A reconnaissance drone needs a lid over its battery and payload bay, lifted off at every battery change. Stations run aft from the nose tip; heights share one datum. 40 a year.

- It rests on a flat foam seal. With the seal squeezed, the joint lies at height 233.4 mm.
- It continues the body's outside. Half width at the joint and height of the spine: 40 and 247 mm at station 65; 84 and 277 at 150; 103 and 299 at 300; 101 and 301 at 386.
- At station 386 it meets a flat upright wall, with a gap below 1 mm.
- A hoop bonded inside its rear end holds two catches, 48 mm either side of the centre. Their 3 mm thumb pins stand up through the lid and slide from station 368 to 362. Each catch fills a well of the hoop that is bonded round its slot, and foam on the hoop's rear face seals against the wall.
- A block bonded inside its front, 18 mm wide, hooks under the body's rim ahead of station 62 and holds the front down.
- Suction up to 30 N in flight; rain, sun, daily handling.

The lid is a thin double-curved shell that must match its neighbours outside, so I vacuum-form it from 2 mm ASA in a hollow tool. The tool then sets the visible face, and ASA stands up to sun. Over the lid's curve and the tool's rear wall the sheet gains about 40% in area, which leaves about 1.4 mm on average, close to the 1.5 mm drawn; 1.5 mm sheet would leave only 1.1 mm.

The joint lies above the body's widest line. The sides therefore lean inwards all the way up, by about 19° where they are steepest, and the shell draws straight out of the tool.

The router trims the lower edge flat at 233.4 mm for an even squeeze on the seal. The front needs no edge of its own: the body's curve runs down into the joint near station 40. The rear edge stops at 385.4, which leaves 0.6 mm to the wall.

Two slots of 5 × 11 mm let the thumb pins travel their 6 mm with 1 mm free all round. The shell has no ribs; the bonded hoop holds the open rear end in shape.

CAD program (CadQuery, mm):

```python
"""Hatch."""

import math
import cadquery as cq

HULL = 1.5
CORNER = 2  # inside corners of routed windows
FUSELAGE = [
    (0, 5, 190, 195, 200, 2, 2),
    (20, 26, 171, 195, 219, 2, 2.1),
    (65, 59, 146, 195, 247, 2.05, 2.3),
    (150, 94, 121, 195, 277, 2.1, 2.7),
    (220, 107, 113, 195, 291, 2.1, 2.8),
    (300, 110, 110, 195, 299, 2.1, 2.8),
    (425, 104, 110, 197, 301, 2.1, 2.8),
    (540, 92, 118, 203, 296, 2.1, 2.8),
    (660, 71, 138, 208, 287, 2.1, 2.6),
    (750, 58, 153, 208, 277, 2.1, 2.3),
    (940, 42, 170, 208, 256, 2.1, 2.1),
    (1110, 34, 175, 208, 244, 2.1, 2.1),
    (1180, 33, 176, 208, 241, 2.1, 2.1),
    (1240, 25, 178, 208, 237, 2.1, 2.1),
    (1300, 5, 184, 208, 229, 2.1, 2.1),
]
HULL_STATIONS = [0, 4, 9, 15, 22, 31, 42, 55, 70, 88, 108, *range(130, 1300, 24), 1300]
NOSE_END = 12
SILL_Z = 232
GASKET, SQUEEZE = 2, 0.6  # foam under the hatch: its thickness, and how far it is squeezed
HATCH_Z, HATCH_END = SILL_Z + GASKET - SQUEEZE, 386
CATCH_X, CATCH_S, CATCH_Z, CATCH_TRAVEL = 48, 368, 277, 6
Y = cq.Vector(0, 1, 0)
Z = cq.Vector(0, 0, 1)


def spline(points, tangents=None):
    return cq.Edge.makeSpline(points, tangents, parameters=list(range(len(points))), scale=False)


def curve(rows, v):
    """The other columns at v, on smooth curves through the rows that never overshoot them."""
    steps = [b[0] - a[0] for a, b in zip(rows, rows[1:])]
    rates = [[(q - p) / h for p, q in zip(a[1:], b[1:])] for a, b, h in zip(rows, rows[1:], steps)]
    slopes = [rates[0], *([3 * (g + h) / ((2 * h + g) / p + (h + 2 * g) / q) if p * q > 0 else 0 for p, q in zip(a, b)]
                          for a, b, g, h in zip(rates, rates[1:], steps, steps[1:])), rates[-1]]
    k = min(sum(row[0] <= v for row in rows[1:]), len(steps) - 1)
    h, t = steps[k], (v - rows[k][0]) / steps[k]
    return [(1 + 2 * t) * (1 - t) ** 2 * a + t * (1 - t) ** 2 * h * p + t * t * (3 - 2 * t) * b + t * t * (t - 1) * h * q
            for a, b, p, q in zip(rows[k][1:], rows[k + 1][1:], slopes[k], slopes[k + 1])]


def round_point(rows, s, turn):
    half, low, mid, high, above, below = curve(rows, abs(s))
    c, n = math.cos(turn), math.sin(turn)
    power, height = (above, high - mid) if n >= 0 else (below, mid - low)
    r = (abs(c) ** power + abs(n) ** power) ** (-1 / power)
    return cq.Vector(half * r * c, 0, mid + height * r * n)


def round_half(rows, s, side, inset=0, count=12):
    """The upper (1) or lower (-1) half of a section from right to left, inset square to the surface."""
    points = []
    for k in range(count + 1):
        turn = side * math.pi * k / count
        run = round_point(rows, s, turn + 1e-4) - round_point(rows, s, turn - 1e-4)
        normal = cq.Vector(run.z, 0, -run.x if 0 < k < count else 0).normalized()
        slope = (round_point(rows, s + 0.5, turn) - round_point(rows, s - 0.5, turn)).dot(normal)
        points.append(round_point(rows, s, turn) - normal * (inset * math.hypot(1, slope)) - Y * s)
    return points


def round_arc(points, side):
    step = (points[1] - points[0]).Length
    return spline(points, [Z * (side * step), Z * (-side * step)])


def round_section(rows, s, inset=0):
    return cq.Wire.assembleEdges([round_arc(round_half(rows, s, side, inset), side) for side in (1, -1)])


def hull(inset, s0, s1):
    """The fuselage's body, inset, from a little ahead of s0 to a little behind s1."""
    sections = [round_section(FUSELAGE, s, inset) for s in HULL_STATIONS if max(s0 - 40, 9 * (inset > 0)) <= s <= s1 + 40]
    return cq.Workplane(obj=cq.Solid.makeLoft(sections))


hatch_end = HATCH_END - 0.6
limits = cq.Workplane("XY", origin=(0, -hatch_end, HATCH_Z)).box(
    300, hatch_end - NOSE_END, 100, centered=(True, False, False)
)

hatch_windows = (
    cq.Workplane("XY", origin=(0, -CATCH_S + CATCH_TRAVEL / 2, CATCH_Z))
    .pushPoints([(CATCH_X, 0), (-CATCH_X, 0)])
    .rect(5, CATCH_TRAVEL + 5)
    .extrude(320 - CATCH_Z)
    .edges("|Z")
    .fillet(CORNER)
)

hatch = (
    hull(0, NOSE_END, hatch_end)
    .intersect(limits)
    .cut(hull(HULL, NOSE_END, HATCH_END))
    .cut(hatch_windows)
)

result = hatch
```
